A three-phase, four-pole alternator for 50 Hz needs a stator core that carries 0.021 Wb per pole round a rotor 198 across, with an air gap of 1 at the middle of the poles. It is held in a frame bored 320, against a shoulder at its rear end, with up to 265 of length available; a radial pin of 10, reaching in to 151 from the axis, takes the torque, which is 225 N m in running and several times that in a short circuit. The winding lies in 36 slots, each needing 190 mm² inside a liner of 0.25 and under a wedge 8 by 1.5, and is fed in as single wires of 1.4; cooling air must pass between core and frame, and 1,200 cores are made a year.

Alternating flux would heat solid steel, so the core is a stack of 520 stamped laminations, 0.5 thick and all alike, 260 long.

Nine teeth serve each pole. At 9 wide they carry 0.021 / (9 × 0.009 × 0.26) = 1.0 T on average, or 1.6 T at the peak. Their sides are parallel, so no part of a tooth saturates first, and the slots widen outward from 8.7 to 12.4. Slot mouths 3 wide admit the 1.4 wires and hold back the wedges.

Twelve ducts, 60 wide and 9 deep, lead air along the back. Under them 28.8 of steel remains, which carries half a pole's flux at 0.0105 / (0.0288 × 0.26) = 1.4 T. The stack is welded inside the ducts, where the beads stay clear of the frame. The lands between them are then turned to 320.08 for a shrink fit.

A notch 10.1 wide in one land takes the pin.

The part in build123d (millimetres):

```python
"""Stator core."""

from math import cos, radians, tan, tau
from build123d import *

SHRINK = 0.08
FRAME_BORE = 320
FRAME_D = 330
CORE_X = (155, 415)
STATOR_BORE = 200
STATOR_SLOTS = 36
SLOT_R = (101.5, 122.25)
TOOTH_W = 9
SLOT_CORNER = 2
LINER_T = 0.25
CORE_PIN = (10, 14)
DUCTS, DUCT_W, DUCT_DEPTH, SLIT_SIZE = 12, 60, 9, (14, 3)
X = Vector(1, 0, 0)
Y = Vector(0, 1, 0)
CUT = Mode.SUBTRACT


def across(axis, at):
    """The sketch plane square to an axis: (y, z) across X, (x, z) across Y, (x, y) across Z."""
    return Plane.YZ.offset(at) if axis == X else Plane.XZ.offset(-at) if axis == Y else Plane.XY.offset(at)


def rounded(points, radii):
    """Edges along points, each corner rounded by its radius."""
    points = [Vector(p) for p in points]
    edges, last = [], points[0]
    for a, b, c, r in zip(points, points[1:], points[2:], radii):
        come, go = (b - a).normalized(), (c - b).normalized()
        back = r * tan(radians(come.get_angle(go)) / 2)
        edges.append(Edge.make_line(last, b - come * back))
        last = b + go * back
        if r:
            edges.append(Edge.make_tangent_arc(b - come * back, come, last))
    return [*edges, Edge.make_line(last, points[-1])]


def slot_corners(count, tooth, radii):
    """The corners of the slot along +z, between teeth of even width."""
    half_pitch = tau / count / 2
    side = [(r * tan(half_pitch) - tooth / 2 / cos(half_pitch), r) for r in radii]
    return side + [(-y, z) for y, z in side[::-1]]


def stator_slot(start, inset=0):
    return slot_corners(STATOR_SLOTS, TOOTH_W + 2 * inset, (start, SLOT_R[1] - inset))


def slot_face(corners, r):
    return Face(Wire(rounded([*corners, corners[0]], [r, r, 0])))


def slotted_core(outside, bore, span, count, slot, gap_d):
    """Laminations whose slots open to the air gap at gap_d by a slit."""
    with BuildPart() as core:
        with BuildSketch(across(X, span[0])):
            Circle(outside / 2)
            Circle(bore / 2, mode=CUT)
            with PolarLocations(0, count):
                add(slot, mode=CUT)
            with PolarLocations(gap_d / 2, count):
                Rectangle(*SLIT_SIZE, mode=CUT)
        extrude(amount=span[1] - span[0])
    return core.part


stock = 0

with BuildPart() as core:
    add(slotted_core(FRAME_BORE + SHRINK + 2 * stock, STATOR_BORE, CORE_X, STATOR_SLOTS, slot_face(stator_slot(SLOT_R[0]), SLOT_CORNER + LINER_T), STATOR_BORE))
    with BuildSketch(across(X, CORE_X[0])):
        with PolarLocations(FRAME_BORE / 2, DUCTS, 180 / DUCTS):  # cooling ducts under the frame
            Rectangle(DUCT_W / 2, DUCT_W)
        Circle(FRAME_BORE / 2 - DUCT_DEPTH, mode=CUT)
        with Locations((FRAME_D / 2, 0)):  # notch for the pin that takes the torque of a short circuit
            Rectangle(2 * CORE_PIN[1], CORE_PIN[0] + 0.1)
    extrude(amount=CORE_X[1] - CORE_X[0], mode=CUT)

result = core.part
```
